- Closes a control box that stands upright inside a ride's frame, and keeps chain grease and dust off the electronics.
- Datum: the outside of the box's back.
- The box is aluminium, 168 mm wide and 176 mm high. Its top and bottom walls are 40 mm deep, its two side walls 38.5 mm.
- Each side wall has two 2.7 mm holes for 3.5 mm tapping screws, 31.5 mm from the back and 60 mm above and below mid-height.
- Cable sockets stand in one side wall; their nuts reach to 22.1 mm from the back and must stay free.
- The lid carries no parts and no load but handling. It comes off for service through an opening above.
- 100 a year.

Screws in the side walls call for a lid with two lips, so it is a plain channel: 1.5 mm sheet of 5052, laser-cut and bent twice. This alloy takes a 1.5 mm inside radius.

Inside, the channel is 168.2 mm wide, 0.1 mm free on each side of the box. It is 176 mm long, the box's height, and needs no lips at top and bottom because it rests on the edges of those walls. The shorter side walls leave room for the bend's radius.

The lips are 17 mm deep over all and reach to 24.5 mm from the box's back, which leaves 2.4 mm to the socket nuts. Their four holes lie 10 mm from the lid's face. They are 4 mm for a 3.5 mm screw, so small errors in the bends don't matter.

CAD program (CadQuery, mm):

```python
"""Box lid. z = 0 is the outside of its face, 41.5 mm from the outside of the box's back, and z runs toward that back."""

import cadquery as cq

SIDES = (-1, 1)  # signs of y, which here runs along the box's height
BOX_HALF = 84
BOX_DEEP = 40
SHEET = 1.5
BOX_HIGH = 176
LID_LIP = 17
LID_SCREW_X = 31.5
LID_SCREW_Z = 60


def channel(width, high, length, t, radius):
    """A bent U along y, with its back on z = 0 and its legs rising."""
    inside = (
        cq.Workplane("XY", origin=(0, 0, t))
        .box(width - 2 * t, length, high, centered=(True, True, False))
        .edges("|Y and <Z")
        .fillet(radius)
    )
    return (
        cq.Workplane("XY")
        .box(width, length, high, centered=(True, True, False))
        .edges("|Y and <Z")
        .fillet(radius + t)
        .cut(inside)
    )


LID_W = 2 * (BOX_HALF + SHEET) + 0.2
LID_SCREW_HOLES = (2.7, 4)

screw_holes = (
    cq.Workplane("YZ")
    .pushPoints([(s * LID_SCREW_Z, BOX_DEEP + SHEET - LID_SCREW_X) for s in SIDES])
    .circle(LID_SCREW_HOLES[1] / 2)
    .extrude(1.5 * BOX_HALF, both=True)
)

result = channel(LID_W, LID_LIP, BOX_HIGH, SHEET, SHEET).cut(screw_holes)
```
